Join a wheel to its gearmotor on a small arena robot. The wheel has to come off often, and the joint must stay on the shaft when it does.

Zero is the gearmotor's mounting face; measure outward.

- Shaft: Ø6, 13 long, with a flat from 4 to 13 that leaves 5.5 mm across.
- The robot's wall ends at 3.2. Two screw heads, Ø5.7, stand on it up to 4.85, centred 10 mm either side of the shaft.
- Wheel: inner face at 6.2, with a hexagon socket 12.2 mm across flats that ends at 18.8. Beyond it is a 3.2 mm web with a central 3.4 mm hole for an M3 × 8 screw.

Stall torque is 0.42 N m. A landing puts 300 N across the wheel, 15 mm from zero. Twenty a year, used indoors.

The wheel's socket asks for a 12 mm hexagon, and hexagon bar comes in that size, so only the ends and holes need work. 6061-T6 is light and takes a small thread well.

The hub is 15 mm long, from 3.8 to 18.8, so it touches the socket's floor and the wheel screw clamps it there. A reamed 6 mm bore, 9.5 deep, takes 9.2 mm of shaft. The outer end is tapped M3, and the wheel screw stops 1 mm short of the shaft.

An M3 set screw, 5 mm from the inner end, presses on the flat. At 0.42 N m the shaft's surface force is 0.42/0.003 = 140 N. The screw is 3 mm long and ends 0.5 mm below the hexagon's face, so the wheel slides over it. The wheel alone can't keep it in: the socket lets it back out by 6.1 − 5.5 = 0.6 mm, and the flat is only 0.5 mm deep. The set screw therefore needs a nylon patch on its thread, which also holds it while the wheel is off.

The first 2 mm are necked to 11.5 mm, which leaves 1.4 mm to the motor's screw heads. The outer end has 30° lead-ins on its corners.

The part in CadQuery (millimetres):

```python
"""Wheel hub. z = 0 is the end toward the gearmotor."""

from math import cos, radians, tan
import cadquery as cq

M3 = 3
HEX_AF = 12
HEX_L = 15
HEX_BORE_L = 9.5
HEX_SET_AT = 5
NECK_D, NECK_L = 11.5, 2  # clears the gearmotor's screws
REAM_STOCK, REAM_RELIEF = 0.2, 0.6
GEAR_SHAFT_D = 6


def point_length(d):
    """How far the tip of a 118 degree drill runs ahead of its full diameter."""
    return d / 2 / tan(radians(59))


# 30 degree lead-ins on the corners
r, lead = HEX_AF / 2, 2 * tan(radians(30))
lead_ins = (
    cq.Workplane("XZ")
    .polyline([(0, 0), (r + 0.05, 0), (r + 2, lead), (r + 2, HEX_L - lead), (r + 0.05, HEX_L), (0, HEX_L)])
    .close()
    .revolve(360, (0, 0), (0, 1))
)

neck = cq.Workplane("XY").circle(HEX_AF).circle(NECK_D / 2).extrude(NECK_L)

drill_d = GEAR_SHAFT_D - REAM_STOCK
drill_l = HEX_BORE_L + REAM_RELIEF
shaft_bore = (
    cq.Workplane("XZ")
    .polyline([
        (0, 0),
        (GEAR_SHAFT_D / 2, 0),
        (GEAR_SHAFT_D / 2, HEX_BORE_L),
        (drill_d / 2, HEX_BORE_L),
        (drill_d / 2, drill_l),
        (0, drill_l + point_length(drill_d)),
    ])
    .close()
    .revolve(360, (0, 0), (0, 1))
)

screw_hole = cq.Workplane("XY").circle(M3 / 2).extrude(HEX_L)
set_screw_hole = cq.Workplane("XZ", origin=(0, 0, HEX_SET_AT)).circle(M3 / 2).extrude(-HEX_AF / 2)

hub = (
    cq.Workplane("XY")
    .polygon(6, HEX_AF / cos(radians(30)))
    .extrude(HEX_L)
    .intersect(lead_ins)
    .cut(neck)
    .cut(shaft_bore)
    .cut(screw_hole)
    .cut(set_screw_hole)
)

result = hub
```
